- Shelf above a quadcopter's frame. The same part serves at two levels: the lower carries a computer, the upper a video transmitter.
- Datum: shelf centre, nose toward -x, in mm.
- Posts under the lower shelf: M3 at (±21.5, ±21.5).
- Computer standoffs, through both shelves: M2.5 at (±25, ±39.5).
- Transmitter: four M2 on 16 x 16, centred on (-1, 2).
- Lead bundles under 2 thick rise at x = 21.5, y from -3 to 8; at (-21.5, -7); and at x from 6 to 9, y = 21.5.
- Two leads are tied up beneath the lower shelf near (5.5, 25).
- Propellers turn at the lower shelf's height, 63.5 in radius about (±88.4, ±88.4). Keep 10 clear.
- Light boards, hard falls.
- 600 a year.

The standoff pattern fixes the size and the propellers fix the corners. The shelf is 67 x 90 mm, with each corner cut off at a slant that passes 75.0 mm from the propeller's axis, 11.5 mm outside its tips. That still leaves about 3.6 mm of plate beside the standoff hole.

The boards are light, so 2 mm polycarbonate is enough, and it bends in a fall. It is routed, with R5 at the outline's corners.

One part serves both levels, so it has every hole for both. Slots 3 mm wide lie along all four sides, 20 mm long front and rear and 30 mm long left and right. They take a bundle with room to spare. The left and right edges are notched in to y = ±28, which leaves a 5 mm strip outside the slot. A cable tie goes round that strip. A 30.5 mm square of M3 holes is drilled as well.

The part in CadQuery (millimetres):

```python
"""Deck."""

import cadquery as cq

THIN = 2
M3_HOLE, M25_HOLE, M2_HOLE = 3.4, 2.9, 2.4
DECK_POST_AT = (21.5, 21.5)
STACK_AT = (15.25, 15.25)  # flight stack pattern, 30.5 x 30.5
TOWER_AT = (25, 39.5)  # Orange Pi pattern, 50 x 79
DECK_QUARTER = [(33.5, 37), (27, 45), (17.5, 45), (17.5, 35), (10, 28)]
DECK_SLOT_AT, DECK_SLOT_W, DECK_SLOT_LONG, DECK_SLOT_SHORT = 21.5, 3, 30, 20
RADIO_AT = (-1, 2)
RADIO_SCREW_AT = (8, 8)  # 16 x 16 module pattern


def corners(x, y):
    return [(x, y), (-x, y), (-x, -y), (x, -y)]


def from_quarter(points):
    """An outline that is symmetric about both axes."""
    half = points + [(-x, y) for x, y in reversed(points)]
    return half + [(-x, -y) for x, y in half]


deck = (
    cq.Workplane("XY")
    .polyline(from_quarter(DECK_QUARTER))
    .close()
    .extrude(THIN)
    .edges("|Z")
    .fillet(5)
    .faces(">Z")
    .workplane(origin=(0, 0, 0))
    .pushPoints([(0, DECK_SLOT_AT), (0, -DECK_SLOT_AT)])
    .slot2D(DECK_SLOT_LONG, DECK_SLOT_W)
    .cutThruAll()
    .pushPoints([(DECK_SLOT_AT, 0), (-DECK_SLOT_AT, 0)])
    .slot2D(DECK_SLOT_SHORT, DECK_SLOT_W, 90)
    .cutThruAll()
    .pushPoints(corners(*DECK_POST_AT) + corners(*STACK_AT))
    .hole(M3_HOLE)
    .pushPoints(corners(*TOWER_AT))
    .hole(M25_HOLE)
    .pushPoints([(RADIO_AT[0] + x, RADIO_AT[1] + y) for x, y in corners(*RADIO_SCREW_AT)])
    .hole(M2_HOLE)
)

result = deck
```
